- Trailing roller that carries the rear of a robot floor wiper over wooden floors. It must not mark them.
- Turns on a fixed steel pin, 2 mm in diameter, with its axis 9 mm above the floor. That axis is the datum.
- Two cheeks hold the pin, with faces 6.6 mm apart at the well's roof and, since they taper, 6.8 mm at the pin.
- The well round it reaches 10.5 mm before and behind the pin, and 11 mm above it.
- Load: under 1 N in normal running, 50 N when someone leans a hand right above it.
- Speed about 0.2 m/s for hours, with lint about and no grease.
- Two per robot, so 120,000 a year.

The pin's height sets the diameter at 18 mm, which leaves 1.5 mm to the well before and behind and 2 mm above.

I mould the roller in acetal, because it runs dry on steel. The bore is 2.15 mm for the 2 mm pin. The hub is 6 mm long, which leaves 0.4 mm at each cheek. Between its lead-ins the bore bears on 5.4 mm. A hand's 50 N over 2 × 5.4 mm gives 4.6 MPa there, harmless for a short time.

Only the hub comes near the cheeks. The rim is narrower, 5.4 mm, so lint has room to fall out and the rim can't rub.

The tread is slightly crowned, 0.1 mm higher in the middle, and its edges drop by another 0.3 mm, so that no sharp corner runs on the wood. The mould parts on the crown, and each half draws away cleanly. But the crown is also what runs on the wood, and flash there could scratch it. The parting can't move off the crown, since a mould that opens along the axis has to part where the roller is widest. So I have the rollers tumbled until no flash can be felt on the crown. The chips are 10 mm, too big to lodge in the bore or in the 5.3 mm between hub and rim. The rollers are rinsed before they are fitted, so that no grit gets into the dry bore.

Rim and web are 1.5 mm thick, with a closed web between hub and rim. The gate sits on the web, away from the tread, where its stub lies sunk between hub and rim. On the hub's end, a ring only 0.8 mm wide, a stub would rub on the cheek.

The part in FreeCAD (millimetres):

```python
"""Roller, laid flat: the pin's axis is z, and z = 0 is the middle of the roller's width."""

import FreeCAD as App
import Part
from FreeCAD import Vector

WALL = 1.5
LEAD_IN = 0.3
HUB_D = 4.4
RUN_D = 2.15
END_PLAY = 0.3
ROLLER_D = 18
ROLLER_W = 6


def turned(points):
    """A profile of (radius, height) points, revolved about z."""
    corners = [Vector(x, 0, z) for x, z in points]
    face = Part.Face(Part.makePolygon(corners + corners[:1]))
    return Part.makeSolid(face.revolve(Vector(0, 0, 0), Vector(0, 0, 1), 360))


def spoked_profile(rim_r, width, hub_d, hole_d, hub_in, hub_out, tread):
    """Hub, central web and rim; tread gives the points of the outside from -z to +z."""
    hub, inside, web, hole = hub_d / 2, rim_r - WALL, WALL / 2, hole_d / 2
    return [(hole + LEAD_IN, -hub_in), (hub, -hub_in), (hub + 0.1, -web), (inside - 0.1, -web), (inside, -width / 2), *tread,
            (inside, width / 2), (inside - 0.1, web), (hub + 0.1, web), (hub, hub_out), (hole + LEAD_IN, hub_out), (hole, hub_out - LEAD_IN), (hole, LEAD_IN - hub_in)]


r, edge = ROLLER_D / 2, ROLLER_W / 2 - END_PLAY  # the mould parts on the crown, at r, which is tumbled free of flash
roller = turned(spoked_profile(r, 2 * edge, HUB_D, RUN_D, ROLLER_W / 2, ROLLER_W / 2, [(r - 0.4, -edge), (r - 0.1, 0.6 - edge), (r, 0), (r - 0.1, edge - 0.6), (r - 0.4, edge)]))

result = roller
Part.show(result)
```
